The rear wall of a hinged vacuum lid, 400 mm wide overall, is yours. Heights are from the deck, x from the lid's middle, seen from behind.

It stands on a rim frame whose top is at 11 and carries the lid's top plate at 204. The side walls butt against its inner face. All are aluminium, TIG welded from inside.

Two hinge lugs, with feet 13 thick, bolt to the outside with M5 × 20 screws at x = ±130, heights 50 and 72. An earth strap needs an M4 thread at x = 48, height 22.

Loads: 95 kPa of outside pressure; and, with the lid thrown open, about 500 N from each of two rubber buffers at x = ±72, height 92, while each hinge pulls back with about the same. The wall must not leak. 120 needed yearly.

Leak-tightness decides the threads: they are blind. An M5 × 20 screw passes 13 of lug and leaves 7 for the wall, so the threads are 8.2 deep. With the tap's lead the M5 cores are 9.4 deep, and the drill's point goes about 1.3 further.

A 12 mm plate of 6061 leaves about 1.3 of whole metal behind the points, which still keeps the air out. It also carries the vacuum easily: over the 193 between rim and top, a strip sees 0.75 × 0.095 × 193² / 12² = 18 MPa. The buffers' 500 N, 58 from the lugs, give about 20 MPa on a strip 60 wide.

The plate is a plain rectangle, 400 × 193, milled from sawn plate. It runs the full width, so the side walls butt on its inner face and their seams lie inside, where the welder can reach them. All five threads are on the outer face and are cut before welding, in the same clamping as the outline.

The part in build123d (millimetres):

```python
"""Lid back. Outer face on z = 0; the deck lies at y = 0."""

from build123d import *

X, Y, Z = Vector(1, 0, 0), Vector(0, 1, 0), Vector(0, 0, 1)
HIGH = (Align.CENTER, Align.CENTER, Align.MAX)
BOTH = (-1, 1)
G18, G14, G38 = 9.73, 13.16, 16.66  # ISO 228 G1/8, G1/4 and G3/8
PITCH = {3: 0.5, 4: 0.7, 5: 0.8, 6: 1, 8: 1.25, 10: 1.5, 12: 1, 20: 1.5, 22: 1.5, 30: 1.5, G18: 0.907, G14: 1.337, G38: 1.337}
LID_W = 400
LID_H = 216
WALL = 12
RIM_STOCK = 1
RIM_H = WALL - RIM_STOCK
WALL_THREAD = 8.2  # blind, so that the lid stays tight
HINGE_X = 130
HINGE_UP = 22
LUG_SCREWS = (28, 50)
STRAP_X = 48  # the lid's earth strap lies along the hinge; seen from behind, it runs from the lid at the right to the deck at the left


def at(point, axis=Z, x=None):
    """A place whose own z lies along axis."""
    return Location(Plane(origin=point, x_dir=x or (Y if abs(Vector(axis).X) > 0.9 else X), z_dir=axis))


def level(points, z, axis=Z, x=None):
    """Places at the points (x, y), all at one height."""
    return [at((u, v, z), axis, x) for u, v in points]


def slab(w, h, z0, z1, centre=(0, 0), mode=Mode.ADD):
    with Locations((*centre, (z0 + z1) / 2)):
        Box(w, h, abs(z1 - z0), mode=mode)


def drilled(places, d, depth):
    with Locations(*places):
        Cylinder(d / 2, depth, align=HIGH, mode=Mode.SUBTRACT)


def thread_core(d):
    return {G38: 15}.get(d, round(d - PITCH[d], 1))


def tapped(places, d, depth):
    """Blind threads, with the core drilled on for the tap's lead."""
    drilled(places, d, depth)
    drilled(places, thread_core(d), depth + 1.5 * PITCH[d])


with BuildPart() as plate:
    slab(LID_W, LID_H - WALL - RIM_H, -WALL, 0, (0, (LID_H - WALL + RIM_H) / 2))
    tapped(level([(s * HINGE_X, HINGE_UP + up) for s in BOTH for up in LUG_SCREWS], 0), 5, WALL_THREAD)
    tapped([at((STRAP_X, HINGE_UP, 0))], 4, WALL_THREAD)

result = plate.part
```
